You have the output rod of a small air cylinder. Zero is the piston's front face; plus is outward.

The piston is aluminium, 6.35 mm thick, with a 9.525 mm bore and a 90° countersink 1 mm deep at its rear. It rests on a flat stop, so nothing may pass its rear face. The joint must be airtight and permanent.

With the rod home, bronze bushings of about 12.71 mm bore sit at 16.2 to 21.0 and 24.45 to 29.25 mm, with an O-ring, 12.37 x 2.62, between them. The body ends at 29.25 mm. The tip must show past it, but stay within 39 mm. Stroke: 15.875 mm.

Users screw a 5/16-24 UNF stud into the tip at 6 N m and hold the rod with an ordinary spanner. The rod pushes with up to 732 N at full stroke and carries 0.85 kg across its tip. Damp air; 4,000 a year.

The permanent joint picks the steel. The tail is pressed in and its cupped end riveted into the countersink. 304 takes this and resists damp, while free-cutting 303 would split. The tail is 9.56 mm, 0.035 over the bore, which also makes it airtight. Riveted, it ends 0.2 mm short of the piston's rear face.

The rod is turned from 1/2 inch bar and ground to 12.66 mm, a running fit in the bushings. It is 32.55 mm long from the shoulder, so the tip shows by 3.3 mm.

The tip has 12 mm of thread, 1.5 diameters. The hole is blind, so no air escapes through it. Two flats 11 mm apart suit a 7/16 inch spanner. They are 5.5 mm long for a normal jaw, so the user draws the rod out a little to use them. At home they end 2 mm short of the O-ring's room. They do pass through the ring as the rod goes in, so a ramp behind each one spares it.

CAD program (OpenSCAD, mm):

```openscad
// Rod. The rim of the cup is spread until it fills the piston's countersink.

$fn = 96;

eps = 0.01;
INCH = 25.4;
HEAD_T = INCH / 2;
GAP = 12.8;                     // between the body's two end pieces, each HEAD_T thick
BODY_L = 2 * HEAD_T + GAP;
LEAD_ANGLE = 20;                // of the longer chamfers, for seals and the piston's press fit
PAD_Z = 2.6;
PISTON_T = INCH / 4;
PISTON_BORE = 3 / 8 * INCH;
RIVET_SINK = 1;                 // countersink of 90 degrees for the rod's riveted end
ROD_D = INCH / 2 - 0.04;
ROD_OUT = 3.3;                  // past the front face, at rest
ROD_L = BODY_L + ROD_OUT - PAD_Z - PISTON_T;
ROD_LEAD = 1.2;                 // length of the chamfer at its tip
FLATS = 11;                     // for a 7/16 in spanner, with the rod drawn out; at home they end short of the rod seal
FLAT_L = 5.5;
FLAT_RAMP = 0.6;                // breaks the step behind each flat, which passes through the rod seal
FLAT_RAMP_ANGLE = 30;
TAIL_D = PISTON_BORE + 0.035;   // ground press fit, which also seals
TAIL_L = PISTON_T - 0.2;        // as riveted: it stays off the home stop
UNDERCUT_D = 9.2;               // the wheel's run-out at the shoulder
UNDERCUT_W = 0.6;
CUP_D = 7.5;                    // drilled in the tail's end; its rim is riveted over
CUP_DEPTH = 1.5;
RIVET_STOCK = 0.3;              // what that rim loses in length as it spreads
RIVET_FLARE = RIVET_SINK - (PISTON_T - TAIL_L);
BLANK_TAIL_L = TAIL_L + RIVET_STOCK;
ROD_THREAD_D = 5 / 16 * INCH;
ROD_THREAD_L = 12;
ROD_MOUTH_D = 8.5;              // countersink of 90 degrees
ROD_DRILL_D = 6.9;              // blind, with room for the tap's lead and chips
ROD_DRILL_DEPTH = 16;
ROD_DRILL_ANGLE = 140;
LEAD_SLOPE = tan(LEAD_ANGLE);

// The rod without its flats. The shoulder is on z = 0, the piston's seat below it.
module turned_rod() {
    drill_point = ROD_DRILL_D / 2 / tan(ROD_DRILL_ANGLE / 2);
    root_z = RIVET_FLARE - TAIL_L;
    cup_z = CUP_DEPTH - BLANK_TAIL_L;
    rotate_extrude()
        polygon([
            // Cup and its riveted rim
            [0, cup_z],
            [CUP_D / 2, cup_z],
            [CUP_D / 2, root_z],
            [(CUP_D + RIVET_FLARE) / 2, -TAIL_L],
            [TAIL_D / 2 + RIVET_FLARE, -TAIL_L],
            [TAIL_D / 2, root_z],
            // Undercut and shoulder
            [TAIL_D / 2, -UNDERCUT_W],
            [UNDERCUT_D / 2, -UNDERCUT_W],
            [UNDERCUT_D / 2, 0],
            [ROD_D / 2, 0],
            // Tip
            [ROD_D / 2, ROD_L - ROD_LEAD],
            [ROD_D / 2 - ROD_LEAD * LEAD_SLOPE, ROD_L],
            // Tapped hole for the work: countersink, thread and tap drill
            [ROD_MOUTH_D / 2, ROD_L],
            [ROD_THREAD_D / 2, ROD_L - (ROD_MOUTH_D - ROD_THREAD_D) / 2],
            [ROD_THREAD_D / 2, ROD_L - ROD_THREAD_L],
            [ROD_DRILL_D / 2, ROD_L - ROD_THREAD_L],
            [ROD_DRILL_D / 2, ROD_L - ROD_DRILL_DEPTH],
            [0, ROD_L - ROD_DRILL_DEPTH - drill_point]
        ]);
}

// Spanner flats, each with its ramp
module flat_cuts() {
    step_z = ROD_L - FLAT_L;
    ramp = FLAT_RAMP * tan(FLAT_RAMP_ANGLE);
    for (a = [-90, 90])
        rotate([90, 0, a])
            linear_extrude(2 * ROD_D, center = true)
                polygon([
                    [FLATS / 2, ROD_L + eps],
                    [FLATS / 2, step_z],
                    [ROD_D / 2 - ramp, step_z],
                    [ROD_D / 2 + ramp, step_z - 2 * FLAT_RAMP],
                    [ROD_D / 2 + ramp, ROD_L + eps]
                ]);
}

difference() {
    turned_rod();
    flat_cuts();
}
```
